We need the oil-tight housing for a bought roller turret and its globoidal cam. Datum: the turret's vertical axis at the carrier's top face; x along the camshaft, y rearward.

- Turret: 125 across its rollers, mid-height z 52.
- Cam: axis at y 90, z 52; 76 across, 58 long.
- Lower turret bearing: tapered, 47 across and 15 wide, top at z 22. Its cup must be removable.
- Camshaft bearings sit in two eccentric covers, one each side: 62 spigots centred on y 90, z 51.2, flanges 90 across seating at x ±73, four M6 on a 76 circle at 45°.
- Carrier below: M8 holes at x ±62, y −64 and 136; 8 mm locating pins at x ±62, y 25; the one at x 62 is a diamond pin, whose 10 mm shank sits in the housing.
- A lid with the upper bearing closes the top at z 98 and will copy your hole pattern.

The dial slips at 8 N m. Oil is filled to z 72 and must drain. Indoors; two a year, no patterns.

Two a year with no pattern means milling from a block, here 6061-T6, 146 × 228 × 98 mm. The forces are small; what matters is that the bearing seats agree, so both 62 mm cover bores are finished in line.

A round pocket of 66 mm radius clears the rollers by 3.5 mm and leaves 7 mm side walls. The cam's pocket goes down to z 9, about 5 mm under the cam. Its corners have a 17 mm radius, so a stout cutter can reach 89 mm deep. The side walls there are 25 mm thick and guide the cover spigots.

The lower cup's seat is bored 0.03 mm under size. Aluminium outgrows steel by about 0.00055 mm per kelvin on 47 mm, so the grip lasts to some 55 K of warming. Behind the cup, a relief gives the roller cage room, and two M4 holes take screws that push the cup out. They go through the floor under the oil, so in service M4 × 5 set screws with sealant close them. M10 × 1 plugs at z 17 and z 76.5 drain the oil, all but a few millimetres in the cam's pocket and what stands in the lower bearing's seat, and set its level. The upper hole spills at its lower edge, z 72; centred on z 72, it would leave the oil 4.5 mm short. It sits at x 20, because over x 0 a lid screw's hole comes down to z 81 and would break into it.

The model, in build123d:

```python
"""Indexer housing."""

import math
from collections import namedtuple
from functools import cache
from itertools import product as combinations
from typing import NamedTuple
from build123d import *

UP = (0, 0, 1)
DOWN = (0, 0, -1)
REAR = (0, 1, 0)
PITCH = {3: 0.5, 4: 0.7, 5: 0.8, 6: 1, 8: 1.25, 10: 1.5, 12: 1.75}  # ISO 261
CLEARANCE = {3: 3.4, 4: 4.5, 5: 5.5, 6: 6.6, 8: 9}  # ISO 273
COUNTERBORE = {3: 6.5, 4: 8, 5: 10, 6: 11, 8: 15}  # DIN 974
FLAT_HEAD = 2.24  # ISO 10642: head over shank
SHIM_T = 0.5  # what is left of a 1 mm peel shim, on average
DIAMOND_PINS = {6: (8, 9, 8), 8: (10, 10, 10)}  # for each hole: the shank's diameter and length, and the head's length
Extent = namedtuple("Extent", "x y z")  # each a pair, low and high
Bearing = namedtuple("Bearing", "bore outer width")


class Screws(NamedTuple):
    """A set of like screws or dowels. The points lie where the two pieces meet, out is the way to the heads, and grip is the length under a head."""

    head: str
    m: float
    length: float
    grip: float
    frame: Location
    points: list
    out: tuple
    diamond: bool = False  # the last of these dowels is a diamond pin

    @property
    def piece(self):
        return f"Dowel {self.m}x{self.length}" if self.head == "dowel" else f"{self.head.title()} screw M{self.m}x{self.length}"

    def seen_from(self, frame):
        """The points and the way out, in another frame."""
        change = frame.inverse() * self.frame
        return [point(change, p) for p in self.points], direction(change, self.out)


def point(frame, p):
    return (frame * Pos(*p)).position


def direction(frame, way):
    return point(frame, way) - frame.position


def facing(origin, normal, x_dir=None):
    """A place whose z axis is the normal."""
    return Plane(origin=origin, x_dir=x_dir, z_dir=normal).location


def pair(half):
    return (-half, half)


def span(sizes):
    return sizes[1] - sizes[0]


def grid(*axes):
    """All points with these coordinates; each is one number or several."""
    return list(combinations(*(a if isinstance(a, (tuple, list, range)) else (a,) for a in axes)))


def polar(radius, angle, z=0):
    return (radius * math.cos(math.radians(angle)), radius * math.sin(math.radians(angle)), z)


def bolt_circle(d, count, z=0, start=0):
    return [polar(d / 2, start + 360 * k / count, z) for k in range(count)]


HEIGHT = 800
WORKTOP_T = 6.35
APRON_H = 125
BASE_T = 12.7
TABLE = Pos(Z=HEIGHT)  # on the worktop
DECK = TABLE * Pos(Z=-WORKTOP_T - APRON_H)  # on the base plate
UNDERSIDE = DECK * Pos(Z=-BASE_T)  # on the frame
TUBE = 35
TUBE_WALL = 3
SLEEVE_HOLE = 14.5
DIAL_Y = 340
HANG = 141
INDEXER = UNDERSIDE * Pos(0, DIAL_Y, -HANG)  # on the carrier, under the dial's axis
CENTRES, CAM_Z = 90, 52
CAM = INDEXER * Pos(0, CENTRES, CAM_Z) * Rot(Y=90)  # z along the camshaft, to the right
HOUSING, HOUSING_R = Extent(pair(73), (-80, 148), (0, 98)), 10
TURRET_ROOM, CAM_ROOM, CAM_ROOM_R = (66, 22), Extent(pair(48), (44, 134), (9, HOUSING.z[1])), 17  # radius and floor
LOWER_BEARING, UPPER_BEARING, CAM_BEARING = Bearing(25, 47, 15), Bearing(40, 68, 19), Bearing(20, 42, 15)  # 32005 X, 32008 X, 32004 X
SEAT_UNDER = 0.03
CAGE_ROOM = {LOWER_BEARING: (40, 3), UPPER_BEARING: (60, 4), CAM_BEARING: (36, 3)}  # DIN 5418: bore and depth of the shoulder behind each cup
LID_T = 12
HOUSING_SCREWS = Screws("cap", 8, 25, 10.5, INDEXER, grid(pair(62), (-64, 136), 0), DOWN)
HOUSING_DOWELS = Screws("dowel", 8, 28, 18, INDEXER, grid(pair(62), 25, 0), DOWN, diamond=True)
LID_SCREWS = Screws("cap", 6, 25, LID_T + SHIM_T, INDEXER, grid(pair(63), (-66, 42, 136), HOUSING.z[1]) + grid(0, (-73, 141), HOUSING.z[1]), UP)
LID_DOWELS = Screws("dowel", 6, 20, 11, INDEXER, [(-50, -68, HOUSING.z[1]), (40, 141, HOUSING.z[1])], UP, diamond=True)
PLUG_THREAD = (10, 1)
OIL_PLUGS = [(0, HOUSING.y[1], 17), (20, HOUSING.y[1], 76.5)]  # drain, and filler whose lower edge, z 72, is the level of about 0.75 litres of grade 460
COVER_SPIGOT = 62
COVER_FLANGE = (90, 9)
COVER_OFFSET = 0.8
COVER_CIRCLE = 76
COVER_WASHER = Bearing(6.4, 12, 1.6)
COVER_PLACES = [CAM * Rot(X=turn) * Pos(X=COVER_OFFSET) for turn in (0, 180)]
COVER_SCREWS = [Screws("cap", 6, 25, SHIM_T + COVER_FLANGE[1] + COVER_WASHER.width, at, bolt_circle(COVER_CIRCLE, 4, HOUSING.x[1], 45), UP) for at in COVER_PLACES]
LOWER_CUP_PLUGS = Screws("set", 4, 5, 5, INDEXER, grid(pair(21), 0, TURRET_ROOM[1] - LOWER_BEARING.width - 1), DOWN)
Cut = namedtuple("Cut", "how d depth")  # how: drill, flat, sink, tap, ream or bore; depth from the mouth
Drilling = namedtuple("Drilling", "cuts through lead pitch", defaults=(False, 0, None))


def plain(d, depth):
    return Drilling((Cut("drill", d, depth),), True)


def tapped(m, depth, through=False, pitch=None):
    pitch = pitch or PITCH[m]
    core = round(m - pitch + 0.01, 1)
    return Drilling((Cut("tap", m, depth), Cut("drill", core, depth if through else round(depth + 3 * pitch, 1))), through, 0, pitch)


def reamed(d, depth, through=False):
    return Drilling((Cut("ream", d, depth), Cut("drill", d - (0.5 if d > 13 else 0.2 if through else 0.1), depth if through else depth + 1)), through, 0.3)


def bored(d, depth, *further, through=False):
    """A bored seat with a lead-in, and the reliefs (diameter, depth) behind its shoulder."""
    return Drilling((Cut("bore", d, depth), *(Cut("flat", *relief) for relief in further)), through, 0.8)


@cache
def hole_shape(drilling):
    first = drilling.cuts[0]
    outline, reached = [(0, 0), (first.d / 2 + drilling.lead, 0)], drilling.lead
    for cut in drilling.cuts:
        if cut.how == "sink":
            reached = cut.depth
        elif cut.depth > reached:
            outline += [(cut.d / 2, -reached), (cut.d / 2, -cut.depth)]
            reached = cut.depth
    with BuildPart() as hole:
        turned(list(dict.fromkeys(outline + [(0, -reached)])))
    return hole.part


class HoleTable:
    """Puts the holes into a piece that stands in the given frame, and lists them as its drawing does."""

    def __init__(self, builder, frame=Location()):
        self.builder, self.frame, self.blank, self.rows = builder, frame, builder.part, []

    def add(self, drilling, mouths, normal):
        shape = hole_shape(drilling)
        with Locations(*(facing(mouth, normal) for mouth in mouths)):
            add(shape, mode=Mode.SUBTRACT)
        self.rows += [(drilling, Vector(mouth), Vector(normal)) for mouth in mouths]

    def clear(self, screws, t, only=slice(None)):
        """The holes that these screws pass, in a wall t thick."""
        points, out = screws.seen_from(self.frame)
        shank = Cut("drill", CLEARANCE[screws.m], t)
        if screws.head == "dowel":
            drilling = reamed(screws.m, t, True)
        elif screws.head == "flat":
            head = round(FLAT_HEAD * screws.m + 0.1, 1)
            drilling = Drilling((Cut("sink", head, (head - shank.d) / 2), shank), True)
        elif screws.grip < t - 0.01:
            drilling = Drilling((Cut("flat", COUNTERBORE[screws.m], round(t - screws.grip, 2)), shank), True)
        else:
            drilling = Drilling((shank,), True)
        self.add(drilling, [p + out * t for p in points[only]], out)

    def tap(self, screws, t=None, only=slice(None)):
        """The holes that hold these screws or dowels: blind, or through a wall t thick."""
        points, out = screws.seen_from(self.frame)
        inside = screws.length - screws.grip
        if screws.diamond:
            d, shank, _ = DIAMOND_PINS[screws.m]
            self.add(Drilling((Cut("ream", d, shank), Cut("drill", d - 0.2, shank + 1)), lead=0.3), [points.pop()], out)
        if not points:
            return
        if screws.head == "dowel":
            drilling = reamed(screws.m, t or inside + 1, bool(t))
        else:
            drilling = tapped(screws.m, t or math.ceil(inside + 1.5 * PITCH[screws.m]), bool(t))
        self.add(drilling, points[only], out)

    def sleeve(self, bolts, only=slice(None)):
        """Through a tube: wide in the near wall for the sleeve, and to the bolt's size in the far one."""
        points, out = bolts.seen_from(self.frame)
        self.add(Drilling((Cut("drill", SLEEVE_HOLE, TUBE_WALL), Cut("drill", CLEARANCE[bolts.m], TUBE)), True), [p + out * TUBE for p in points[only]], out)

    def behind(self, bolts, t, d=None):
        """The holes of the piece that lies between the joint and the nuts."""
        points, out = bolts.seen_from(self.frame)
        self.add(plain(d or CLEARANCE[bolts.m], t), points, out)

    def set_screws(self, screws, wall, into_bore=True):
        """Tapped holes through a wall, and a little way on into the bore that they meet."""
        points, out = screws.seen_from(self.frame)
        self.add(tapped(screws.m, wall + 2.2) if into_bore else tapped(screws.m, wall, True), [p + out * wall for p in points], out)

    def finished(self):
        part = self.builder.part
        part.blank, part.holes = self.blank, self.rows
        return part


def rod(d, start, way, length, mode=Mode.ADD):
    with Locations(facing(start, way)):
        Cylinder(d / 2, length, align=(Align.CENTER, Align.CENTER, Align.MIN), mode=mode)


def disc(d, z, mode=Mode.ADD):
    rod(d, (0, 0, z[0]), UP, span(z), mode)


def prism(outline, z, radius=0, plane=Plane.XY, mode=Mode.ADD):
    with BuildSketch(plane.offset(z[0])) as sketch:
        Polygon(*outline, align=None)
        if radius:
            fillet(sketch.vertices(), radius)
    extrude(sketch.sketch, span(z), dir=plane.z_dir, mode=mode)


def rectangle(x, y):
    return [(x[0], y[0]), (x[1], y[0]), (x[1], y[1]), (x[0], y[1])]


def pad(extent, radius, mode=Mode.ADD):
    prism(rectangle(extent.x, extent.y), extent.z, radius, mode=mode)


def turned(outline, mode=Mode.ADD):
    """Revolves an outline of (radius, z) about z."""
    with BuildSketch(Plane.XZ) as sketch:
        Polygon(*outline, align=None)
    revolve(sketch.sketch, Axis.Z, mode=mode)


@cache
def make_indexer_housing():
    (radius, floor), (cage_d, cage) = TURRET_ROOM, CAGE_ROOM[LOWER_BEARING]
    with BuildPart() as housing:
        pad(HOUSING, HOUSING_R)
        disc(2 * radius, (floor, HOUSING.z[1]), Mode.SUBTRACT)
        pad(CAM_ROOM, CAM_ROOM_R, Mode.SUBTRACT)
        holes = HoleTable(housing, INDEXER)
        holes.add(bored(LOWER_BEARING.outer - SEAT_UNDER, LOWER_BEARING.width, (cage_d, LOWER_BEARING.width + cage)), [(0, 0, floor)], UP)
        holes.add(tapped(LOWER_CUP_PLUGS.m, floor - LOWER_BEARING.width, True), [(x, y, 0) for x, y, _ in LOWER_CUP_PLUGS.points], DOWN)
        for side, screws in zip((1, -1), COVER_SCREWS):
            holes.add(bored(COVER_SPIGOT, HOUSING.x[1] - CAM_ROOM.x[1] + 2, through=True), [(side * HOUSING.x[1], CENTRES, CAM_Z - COVER_OFFSET)], (side, 0, 0))
            holes.tap(screws)
        for screws in (HOUSING_SCREWS, HOUSING_DOWELS, LID_SCREWS, LID_DOWELS):
            holes.tap(screws)
        holes.add(tapped(PLUG_THREAD[0], HOUSING.y[1] - CAM_ROOM.y[1], True, PLUG_THREAD[1]), OIL_PLUGS, REAR)
    return holes.finished()


result = make_indexer_housing()
```
